- The lowest member of a small antenna bracket on the tail of an outdoor robot. It lies level against the rear wall and carries an upright beside the body.
- Upright: 25 mm square tube with 2 mm wall, welded on at a mitred corner. Datum: the upright's centre line.
- The rear wall has two holes for M6 bolts, 46 and 71 mm from the datum, with a steel backing plate and nuts inside.
- The lid's edge comes to 17 mm from the datum beside the upright. Nothing else is on the wall within 105 mm. A radio 29 mm across hangs under the antenna, outboard of the upright and level with this member; its side comes to 14.5 mm from the datum.
- Worst load: a kerb jolt of 3 g on a 0.26 kg antenna, 8 N fore and aft, 470 mm above the bolts.
- Rain; 120 needed a year.

The bolts pull right through this member. In a hollow tube they would squeeze the walls together, so it is solid 25 mm square bar in 6063, which welds to the tube and matches its outside.

One end is sawn at 45° to meet the upright, the other square. Along its middle it is 84 mm long, which leaves 13 mm beyond the outer bolt's centre. The two 6.6 mm holes go straight through, 25 mm apart.

The jolt peels the foot off the wall with 8 × 0.47 = 3.8 N m. Bearing on its lower edge, 12.5 mm below the bolts, that is 300 N shared by two M6 bolts, which is slight.

Sawing and a drill jig are all it needs. It is powder coated after the bracket is welded.

CAD program (CadQuery, mm):

```python
"""Mast foot, drawn on end: Z runs along it from the upright's centre line, X is up and +Y faces the wall."""

import cadquery as cq

CLEAR = {3: 3.4, 4: 4.5, 5: 5.5, 6: 6.6}
TUBE = 25  # square tube of trim and antenna bracket
MAST_X = -209
MAST_FOOT_X = -125
MAST_SCREWS = (-138, -163)

LENGTH = MAST_FOOT_X - MAST_X  # along the middle
MAST_FOOT_HOLES = [(0, x - MAST_X) for x in MAST_SCREWS]

# solid where a screw or nut clamps it
bar = (
    cq.Workplane("XY", origin=(0, 0, -TUBE))
    .rect(TUBE, TUBE)
    .extrude(LENGTH + TUBE)
    .edges("|Z")
    .fillet(1)
)

# 45 degree mitre at the start
mitre = (
    cq.Workplane("XZ")
    .polyline([(-2 * TUBE, -2 * TUBE), (2 * TUBE, -2 * TUBE), (2 * TUBE, 2 * TUBE)])
    .close()
    .extrude(TUBE, both=True)
)

holes = (
    cq.Workplane("XZ")
    .pushPoints(MAST_FOOT_HOLES)
    .circle(CLEAR[6] / 2)
    .extrude(TUBE, both=True)
)

result = bar.cut(mitre).cut(holes)
```
